- A power header passes from a motor's winding space through an aluminium wall into the encoder's room. This piece fills the gap, keeps dirt out and steadies the header.
- Datum: the wall's front face, on the winding's side.
- Wall: 4 mm thick. Its window tapers by 5° from about 12.3 × 22.3 mm in front to 11.6 × 21.6 mm behind, with rounded corners.
- Header: 9 × 19 mm, corner radius 1.5, centred in the window. It is pushed in from the front after this piece is in place and ends 3 mm behind the wall.
- A circuit board lies 6 mm ahead of the datum.
- A plug is pushed onto the header from behind.
- Up to 150 °C; 8,000 a year.

It has to give way to a header that never sits quite central, at 150 °C: silicone, pressed in a two-part mould.

The waist follows the window's taper and is about 0.2 mm larger on every side. The opening is 0.15 mm smaller than the header all round, so both joints are squeezed and the header is held without play.

Two pushes try to move it. The header comes from the front, so a head 1.5 mm thick lies on that face of the wall and takes the push; it leaves 4.5 mm to the board. The plug pushes from behind, so two barbs catch the wall's rear face, about 0.85 mm a side.

The barbs sit only on the long sides and are 10 mm wide. A lip all the way round would be hard to press through the window. Their slanted backs lead them in, and the mould parts under the head.

The part in build123d (millimetres):

```python
"""Lead grommet. Steadies and seals the power header in the wall's window; two barbs catch behind the wall (WEB_T thick).

z = 0 is the wall's front face, and z points to the circuit board. x = y = 0 is the motor's axis; the window's centre lies 35 mm from it, at 165 degrees.
"""

from math import cos, radians, sin, tan
from build123d import *

DRAFT = 1.5
PHASE_CIRCLE = 70
PHASE_ANGLE = 165
HEADER_L = 19
HEADER_W = 9
HEADER_R = 1.5
WEB_T = 4
WINDOW_GAP = 1.7
WINDOW_DRAFT = 5
GROMMET_RIM, GROMMET_HEAD, GROMMET_SQUEEZE, GROMMET_BARB, GROMMET_BARB_W = 1.3, 1.5, 0.3, 0.8, 10


def polar(radius, angle):
    return radius * cos(radians(angle)), radius * sin(radians(angle))


def lean(height, angle=DRAFT):
    """How far a drafted wall moves over its height."""
    return height * tan(radians(angle))


PHASE_PLACE = polar(PHASE_CIRCLE / 2, PHASE_ANGLE)


def lead_window(gap):
    """The power header's outline in its place, so much larger all round."""
    with BuildSketch() as window:
        with Locations(Location(PHASE_PLACE, PHASE_ANGLE)):
            RectangleRounded(HEADER_W + 2 * gap, HEADER_L + 2 * gap, HEADER_R + gap)
    return window.sketch


waist = WINDOW_GAP + GROMMET_SQUEEZE / 2
with BuildPart() as grommet:
    extrude(lead_window(waist), amount=-WEB_T, taper=WINDOW_DRAFT)
    extrude(lead_window(WINDOW_GAP + GROMMET_RIM), amount=GROMMET_HEAD)
    with BuildSketch(Plane.XY.offset(-WEB_T)):
        with Locations(Location(PHASE_PLACE, PHASE_ANGLE)):
            RectangleRounded(HEADER_W + 2 * (WINDOW_GAP - lean(WEB_T, WINDOW_DRAFT) + GROMMET_BARB), GROMMET_BARB_W, 1)
    extrude(amount=-GROMMET_HEAD, taper=30)
    extrude(lead_window(-GROMMET_SQUEEZE / 2), amount=2 * WEB_T, both=True, mode=Mode.SUBTRACT)

result = grommet.part
```
